A server drawn out on its slide must lock there both ways, until a finger frees it. This part is the lock, fixed inside the moving member. Lengths run forward from the rear edge of two fixed stops, at full stroke; heights from the server's side, in mm.

- Stops: blades 1.2 thick, 7.7 to either side of centre, reaching forward to 12.3. Lower edge at height 4.4 at the rear, 4.8 in front.
- Moving member: floor at height 1.2, rivet holes for 3 mm at 104 and 113. A keeper 5 wide rises from the floor between 30.5 and 35.4 and holds this part's top down to height 4.9.
- Ball cage above, at 6.6.
- The finger reaches it only beyond 40; at most 20 N.
- Pull on the lock: 1.6 kN.
- When the server is put back, it enters rear end first and must lock again by itself.
- 100,000 a year.

One strip can be lever, hinge and spring together: 301 spring steel, 1 mm thick, from a progressive die. It is riveted at the front, so a pull puts it in tension: 1,600 N on the 8.9 mm² beside a rivet hole is 180 MPa.

From the root it rises at 2.2° to height 6.2, under the cage. The stem is 12 mm wide and passes between the stops. It widens to wings of 20 mm while still below them, so the stops press the wings down until they drop into notches 13.2 mm long. That leaves 0.9 mm of play.

The shoulder stands about 1.7 mm above the stops' lower rear edge, and the finger has to press it down by that much. I estimate 10 to 15 N, to be tested.

The rear end turns down at 25°, so a returning server rides under the stops. A window of 7 × 10 mm lets the keeper through. The strip is bent 1.5° further than it sits, which keeps it against the keeper.

CAD program (CadQuery, mm):

```python
"""Release leaf. Its wings duck under the stops, which then stand in its notches and lock the slide both ways until a finger presses the stem.

y runs rearward from the leaf's front end, and y = 118 lies at the stops' rear edge at full stroke. z = 0 is its underside, on the
moving member's floor at height 1.2; LEAF_TOP alone is a height from the server's side. It is drawn as it sits under the keeper,
without the further 1.5° of bend.
"""

import cadquery as cq
from math import asin, copysign, cos, degrees, radians, sin

CORNER_R = 1.5
MEMBER_T = 1.2
STOP_L = 12
LEAF_T = 1
LEAF_R = 5
LEAF_W = 12
LEAF_ROOT = 18
SHOULDER_Y = 118
LEAF_TOP = 6.2
WING_Y, HEAD_W, HEAD_L, NOTCH_L, RAMP_ANGLE, RAMP_L = 48, 20, 3, STOP_L + 1.2, 25, 2.5
LEAF_RIVETS = (5, 14)
LEAF_RIVET_HOLE = 3.1
KEEPER_Y = 85
WINDOW_L = 10
WINDOW_W = 7
LEAF_STEM = SHOULDER_Y + HEAD_L - LEAF_ROOT
LEAF_RISE = degrees(asin((LEAF_TOP - MEMBER_T - LEAF_T) / LEAF_STEM))
LEAF_STEPS = [(LEAF_ROOT, LEAF_RISE, LEAF_R), (LEAF_STEM, -LEAF_RISE - RAMP_ANGLE, LEAF_R), (RAMP_L, 0, 0)]
LEAF_EDGE = [(LEAF_W / 2, WING_Y - NOTCH_L), (HEAD_W / 2, WING_Y), (HEAD_W / 2, SHOULDER_Y - NOTCH_L), (LEAF_W / 2, SHOULDER_Y - NOTCH_L),
             (LEAF_W / 2, SHOULDER_Y), (HEAD_W / 2, SHOULDER_Y)]


def strip(plane, t, steps):
    """The section of a bent sheet whose middle plane leaves the origin along x; a positive bend turns toward y."""
    x, y, heading = 0, 0, 0
    low, high = [], []  # both ends of each straight, on either face of the sheet
    for straight, angle, radius in steps:
        dx, dy = cos(heading), sin(heading)
        for px, py in ((x, y), (x + straight * dx, y + straight * dy)):
            low.append((px + t / 2 * dy, py - t / 2 * dx))
            high.append((px - t / 2 * dy, py + t / 2 * dx))
        bend = copysign(radius + t / 2, angle)
        turned = heading + radians(angle)
        x += straight * dx + bend * (sin(turned) - dy)
        y += straight * dy + bend * (dx - cos(turned))
        heading = turned

    section = cq.Workplane(plane).moveTo(*high[0])
    for side in (low, high[::-1]):
        section = section.lineTo(*side[0]).lineTo(*side[1])
        for start, end in zip(side[2::2], side[3::2]):
            section = section.tangentArcPoint(start, relative=False).lineTo(*end)
    return section.close()


def mirrored(half):
    """The corners of an outline that is symmetric in x."""
    return [*half, *[(-x, y) for x, y in half[::-1]]]


plan = (
    cq.Workplane("XY")
    .polyline(mirrored([(LEAF_W / 2, 0), *LEAF_EDGE, (HEAD_W / 2, SHOULDER_Y + HEAD_W)]))
    .close()
    .extrude(LEAF_TOP)
    .edges("|Z and <Y")
    .fillet(CORNER_R)
    .edges("|Z")
    .edges(cq.selectors.BoxSelector((-LEAF_W / 2 - 1, SHOULDER_Y - NOTCH_L - 1, -1), (LEAF_W / 2 + 1, SHOULDER_Y + 1, LEAF_TOP + 1)))
    .fillet(LEAF_T / 2)
)
rivet_holes = (
    cq.Workplane("XY")
    .pushPoints([(0, y) for y in LEAF_RIVETS])
    .circle(LEAF_RIVET_HOLE / 2)
    .extrude(LEAF_TOP)
)
window = (
    cq.Workplane("XY")
    .center(0, KEEPER_Y - WINDOW_L / 2)
    .rect(WINDOW_W, WINDOW_L)
    .extrude(LEAF_TOP)
    .edges("|Z")
    .fillet(LEAF_T / 2)
)
plan = plan.cut(rivet_holes).cut(window)

leaf = (
    strip(cq.Plane.named("YZ", origin=(0, 0, LEAF_T / 2)), LEAF_T, LEAF_STEPS)
    .extrude(HEAD_W / 2, both=True)
    .intersect(plan)
)

result = leaf
```
